This toothed pulley drives the hollow input of a robot's elbow reducer at the same speed as the motor's flanged 32-tooth pulley, through an HTD 5M belt 9 mm wide. The input is Ø42 outside and Ø29 inside, with six M3 threads, 4.5 mm deep, on a Ø35.5 circle in its end face, and the belt's middle runs 2.5 mm outside that face. The belt pulls with up to 150 N at up to 5400 rpm, the drive is enclosed and dry, and 400 pulleys are needed a year.

Equal speed means 32 teeth, so the outside is 32 × 5 / π − 1.14 = 49.8 mm. The belt runs partly over the input, and the pulley therefore reaches 3 mm over it with a Ø42.04 seat, which also centres it. Under the tooth grooves 1.7 mm of metal remains there.

The face is 11 mm wide, 1 mm more than the belt on each side. It needs no flanges, because the motor's pulley has them, and the belt can be slipped on from the side. Six M3 screws clamp an 8 mm web to the input, and the Ø29 bore matches the input's.

I turn it from 6061 on a short billet and hold it by the stump while the grooves are milled. These are 3.1 mm wide at the bottom, so a 3 mm cutter gets in, and their flanks open by 6°.

The part in FreeCAD (millimetres):

```python
"""J3 reducer pulley."""

import math
import FreeCAD as App
import Part
from FreeCAD import Vector

PLAY = 0.04
BORE, IN_D, IN_RING = 29, 42, (35.5, 6, 3)  # reducer's input end: bore, spigot, screws (circle, count, thread)
TEETH, WIDTH, SEAT = 32, 9, 3
BELT_PITCH = 5
BELT_LAND = 0.57
PULLEY_ROOM = 2
GROOVE_DEPTH, GROOVE_R, GROOVE_FLARE, TOOTH_R = 2.16, 1.55, 6, 0.45  # HTD 5M: radius of the bottom, angle of the flanks, radius of the tips
CLEARANCE = {3: 3.4, 4: 4.5, 5: 5.5, 6: 6.6}

pulley_face = WIDTH + PULLEY_ROOM
pulley_od = TEETH * BELT_PITCH / math.pi - 2 * BELT_LAND
low, top = -SEAT, pulley_face - SEAT


def polar(radius, angle):
    return radius * math.cos(math.radians(angle)), radius * math.sin(math.radians(angle))


def turned(profile):
    """The half section of a round piece, from points (diameter, z)."""
    points = [Vector(d / 2, 0, z) for d, z in profile]
    return Part.Face(Part.makePolygon(points + points[:1]))


def circle_of(diameter, count, start=None):
    """Spots on a bolt circle; unless told otherwise they straddle the x axis."""
    return [polar(diameter / 2, (180 / count if start is None else start) + 360 * k / count) for k in range(count)]


def pulley_teeth():
    """The section of a pulley, with a groove on the x axis."""
    radius, flare = pulley_od / 2, math.radians(GROOVE_FLARE)
    centre = radius - GROOVE_DEPTH + GROOVE_R
    along = Vector(math.cos(flare), math.sin(flare), 0)
    across = Vector(-math.sin(flare), math.cos(flare), 0)

    # one flank, from the bottom of the groove to the rounded tip of the tooth
    root = Vector(centre, 0, 0) + across * GROOVE_R
    offset = GROOVE_R + TOOTH_R - centre * math.sin(flare)
    tip = across * offset + along * math.sqrt((radius - TOOTH_R) ** 2 - offset ** 2)
    outward = tip * (1 / tip.Length)
    middle = outward - across
    flank_end = tip - across * TOOTH_R
    tip_middle = tip + middle * (TOOTH_R / middle.Length)
    land_end = tip + outward * TOOTH_R

    upper = [root, flank_end, tip_middle, land_end]
    lower = [Vector(p.x, -p.y, 0) for p in reversed(upper)]
    groove = lower + [Vector(centre - GROOVE_R, 0, 0)] + upper

    edges = []
    for k in range(TEETH):
        turn = App.Rotation(Vector(0, 0, 1), 360 * k / TEETH)
        p = [turn.multVec(v) for v in groove]
        following = App.Rotation(Vector(0, 0, 1), 360 * (k + 1) / TEETH).multVec(groove[0])
        land_middle = Vector(*polar(radius, 360 * (k + 0.5) / TEETH), 0)
        edges += [
            Part.Arc(p[0], p[1], p[2]).toShape(),
            Part.LineSegment(p[2], p[3]).toShape(),
            Part.Arc(p[3], p[4], p[5]).toShape(),
            Part.LineSegment(p[5], p[6]).toShape(),
            Part.Arc(p[6], p[7], p[8]).toShape(),
            Part.Arc(p[8], land_middle, following).toShape(),
        ]
    return Part.Face(Part.Wire(edges))


def pulley_profile():
    """z = 0 lies on the reducer's input end."""
    od, seat = pulley_od, IN_D + PLAY
    # the outer bevels run on 1 mm past the teeth
    return [(seat + 0.6, low), (od - 0.6, low), (od + 2, low + 1.3), (od + 2, top - 1.3), (od - 0.6, top), (BORE, top), (BORE, 0), (seat, 0), (seat, low + 0.3)]


blank = turned(pulley_profile()).revolve(Vector(0, 0, 0), Vector(0, 0, 1), 360)
teeth = pulley_teeth()
teeth.translate(Vector(0, 0, low - 1))
pulley = blank.common(teeth.extrude(Vector(0, 0, pulley_face + 2)))

pcd, count, thread = IN_RING
screws = [Part.makeCylinder((CLEARANCE[thread] - 0.2) / 2, top + 2, Vector(x, y, -1)) for x, y in circle_of(pcd, count)]
pulley = pulley.cut(screws)

result = pulley
Part.show(result)
```
